- Front frame of a tablet's housing, in full view on a robot's chest. 12 a year.
- Datum: the tablet's centre, seen from the front; the home button is at minus x.
- Tablet: 250.6 x 174.1 x 7.5 mm with 12 mm corners, pressed forward against this part by foam. Screen 207 x 156 mm, centred.
- Home button near x = -117 and camera near x = 117, both on the centre line. Both stay free.
- Back half of the housing: 274 x 188 mm with 10 mm corners. Four M3 screws come from behind on 262 x 160 mm. It will be opened for service.
- Charging plug at the minus x end, 12 mm wide. It stands 7 mm out from the tablet's edge.
- Keys: one at the plus x end, y = -63; others on the lower edge, x = 92. Sound ports at both ends. Staff reach the keys from behind or below; guests shouldn't see them.

The visible face decides how it is made: printed in PETG, face down, so the front comes out flat from the printer's bed.

The part is 11 mm thick. A lip of 3 mm lies over the glass, and the pocket behind is 8 mm deep, so the whole tablet sits in it with 0.5 mm to spare and 0.4 mm of play at each edge. The window is as high as the screen, which leaves about 9 mm of lip on the long sides. It runs 7 mm further towards the home button, where a 38 mm round notch frees the button. A 17 mm hole serves the camera.

Openings for keys and sound start at the back and stop 5 mm short of the face, so nothing shows in front. The screws go into melted-in M3 inserts, in 7 mm deep holes, because bare plastic threads wear when a case is opened often.

CAD program (CadQuery, mm):

```python
"""Tablet bezel."""

import cadquery as cq

INSERT_L = {3: 5, 4: 8}
CASE = (274, 188)
CASE_R = 10
BEZEL_T = 11
TABLET, SCREEN = (250.6, 174.1, 7.5), (207, 156)
WINDOW_MORE, NOTCH_D, NOTCH_X, CAMERA_D, CAMERA_X = 7, 38, 106, 17, 117
CASE_SCREWS = (262, 160)
PLUG_X = -TABLET[0] / 2 - 3.5  # the Lightning socket lies at the home button's end
SLEEP_NOTCH, VOLUME_WINDOW, KEY_LINTEL = (131, -63, 16, 18), (92, -88, 28, 16), 5  # x, y, width, height; the bezel left over them
SOUND_SLOTS = [(-127, 30, 5, 32), (-127, -30, 5, 32), (127, 0, 5, 14)]  # speakers and microphone


def block(width, height, z0, z1, x=0, y=0):
    return (
        cq.Workplane("XY", origin=(x, y, z0))
        .box(width, height, z1 - z0, centered=(True, True, False))
    )


def rounded(width, height, radius, z0, z1, x=0, y=0):
    return block(width, height, z0, z1, x, y).edges("|Z").fillet(radius)


GLASS_Z = TABLET[2] - BEZEL_T + 0.5


def tablet_openings(body, openings, z0, z1):
    """Ways to the tablet's keys, speakers and microphone from behind the bezel's face"""
    for x, y, width, height in openings:
        body = body.cut(rounded(width, height, 2, z0, z1, x, y))
    return body


bezel = rounded(*CASE, CASE_R, -BEZEL_T, 0).faces(">Z").edges().chamfer(1.5)
bezel = bezel.cut(rounded(SCREEN[0] + WINDOW_MORE, SCREEN[1], 2, -BEZEL_T, 0, -WINDOW_MORE / 2))
# home button
bezel = bezel.cut(cq.Workplane("XY").center(-NOTCH_X, 0).circle(NOTCH_D / 2).extrude(-BEZEL_T))
bezel = bezel.cut(cq.Workplane("XY").center(CAMERA_X, 0).circle(CAMERA_D / 2).extrude(-BEZEL_T))
bezel = bezel.cut(rounded(TABLET[0] + 0.8, TABLET[1] + 0.8, 10, GLASS_Z - BEZEL_T, GLASS_Z))
# room for the charging plug
bezel = bezel.cut(block(9, 15, -BEZEL_T, GLASS_Z, PLUG_X))
bezel = tablet_openings(bezel, [SLEEP_NOTCH, VOLUME_WINDOW, *SOUND_SLOTS], -BEZEL_T, -KEY_LINTEL)
bezel = bezel.cut(
    cq.Workplane("XY", origin=(0, 0, -BEZEL_T))
    .rarray(*CASE_SCREWS, 2, 2)
    .circle(4 / 2)
    .extrude(INSERT_L[3] + 2)
)

result = bezel
```
